- Job: encloses the sockets and fuse board behind a robot arm's base, and leaves the sockets in reach.
- Datum: the base's vertical axis and the floor; x points backward.
- Base: a round flare of radius 99 at the floor, 85 at 42 high, 74.5 at 90 and 70 at 140. It is a painted casting, so leave a gap. Foam strips, 2 thick and 10 wide, stick inside the enclosure's sides up to the shelf, and close that gap against splashes.
- Connector plate: 84 wide, 2 thick, its rear face at x = 118, with a shelf whose top is 88 high. A foam seal lies on the shelf and needs a wall to press against.
- Four M4 posts end at the plate's front face, at y = ±33, 16 and 70 high. Their screws hold plate and enclosure together.
- To stay in reach: a 26 mm socket at y = -22 and a 17 mm one at y = 8, both 39 high; an earth screw at y = 14, 21 high.
- Room: 110 wide, 115 high, back to x = 130.
- Knocks and splashes; 300 a year.

The enclosure has to follow a curved casting on two sides and stay open at the back. One strip of 2 mm 5052 does this with two folds: a U, 92 wide and 98 high, that opens toward the base. Laser cutting needs no press tool at 300 a year, and 5052 folds at an inside radius of 2 without cracking.

The inside is 88 wide. Less the two bends, that leaves 84 flat, just what the plate needs to lie against the back. The free edges of the sides are cut as arcs that keep about 1.5 mm from the flare.

The sides rise to 100, past the shelf at 88, so the foam has a wall all round. The window is two overlapping rectangles, 54 x 66 and 76 x 31. The wide one clears the sockets; the narrow one reaches down to the earth screw and leaves metal in the corners for the four 4.5 mm screw holes.

The model, in FreeCAD:

```python
"""Rear box."""

import math

import FreeCAD as App
import Part
from FreeCAD import Vector

CLEAR = {2: 2.4, 2.5: 2.9, 3: 3.4, 4: 4.5, 5: 5.5, 8: 9}
FLARE = [(99, 0), (85, 42), (74.5, 90), (70, 140)]  # radius, height
BASE_TOP = FLARE[-1][1]
BOX_BACK = 120
BOX_WIDTH = 92
BOX_BOTTOM = 2
BOX_TOP = 100
SHEET = 2
BEND_R = 2
BOX_GAP = 1.2
PLATE_X = BOX_BACK - 2 * SHEET
BOX_POSTS = ((16, 35), (70, 50))
BOX_POST_Y = 33
BOX_WINDOW = (72, 62, 48)  # width, height, centre height
POWER_SOCKET = (-22, 39)


def flare_curve():
    curve = Part.BSplineCurve()
    curve.interpolate([Vector(r, z, 0) for r, z in FLARE])
    return curve.toShape()


def flare_radius(z):
    if not 0 < z < BASE_TOP:
        return FLARE[0 if z <= 0 else -1][0]
    level = Part.makeLine(Vector(0, z, 0), Vector(FLARE[0][0], z, 0))
    return flare_curve().distToShape(level)[1][0][0].x


def box_posts():
    """y, z and the x of the spot face for each standoff of the box."""
    return [(side * BOX_POST_Y, z, PLATE_X - length) for z, length in BOX_POSTS for side in (1, -1)]


def on_flare(y, gap, low, high):
    """x, z of three points on an arc that follows the flare, at this y and with this gap."""
    return [(math.sqrt((flare_radius(z) + gap) ** 2 - y**2), z) for z in (low, (low + high) / 2, high)]


def box_edge():
    return on_flare(BOX_WIDTH / 2 - SHEET, BOX_GAP + 0.3, BOX_BOTTOM, BOX_TOP)


def rounded_block(back, width, radius):
    """A block from x = 0 to the back, with its two upright back edges rounded."""
    block = Part.makeBox(back, width, BOX_TOP - BOX_BOTTOM, Vector(0, -width / 2, BOX_BOTTOM))
    corners = [
        e for e in block.Edges
        if abs(e.CenterOfMass.x - back) < 0.01 and abs(abs(e.CenterOfMass.y) - width / 2) < 0.01
    ]
    return block.makeFillet(radius, corners)


def channel(back, width):
    """A sheet bent to a U that opens toward -x."""
    outer = rounded_block(back, width, BEND_R + SHEET)
    inner = rounded_block(back - SHEET, width - 2 * SHEET, BEND_R)
    return outer.cut(inner)


def box_window():
    """The opening through which the connector plate shows; it leaves the corners for the screws"""
    width, height, z = BOX_WINDOW
    x = BOX_BACK - SHEET
    tall = Part.makeBox(SHEET, width - 18, height + 4, Vector(x, -(width - 18) / 2, z + 2 - (height + 4) / 2))
    wide = Part.makeBox(SHEET, width + 4, height / 2, Vector(x, -(width + 4) / 2, POWER_SOCKET[1] - height / 4))
    window = tall.fuse(wide).removeSplitter()
    return window.makeFillet(2, [e for e in window.Edges if e.BoundBox.XLength > SHEET / 2])


low, middle, high = [Vector(x, -BOX_WIDTH, z) for x, z in box_edge()]
arc = Part.Arc(low, middle, high).toShape()
sides = Part.makePolygon([high, Vector(-1, -BOX_WIDTH, BOX_TOP), Vector(-1, -BOX_WIDTH, BOX_BOTTOM), low])
flare = Part.Face(Part.Wire([arc] + sides.Edges)).extrude(Vector(0, 2 * BOX_WIDTH, 0))

box = channel(BOX_BACK, BOX_WIDTH).cut(flare)
box = box.cut(box_window())
for y, z, _ in box_posts():
    box = box.cut(Part.makeCylinder(CLEAR[4] / 2, SHEET, Vector(BOX_BACK - SHEET, y, z), Vector(1, 0, 0)))

result = box.removeSplitter()
Part.show(result)
```
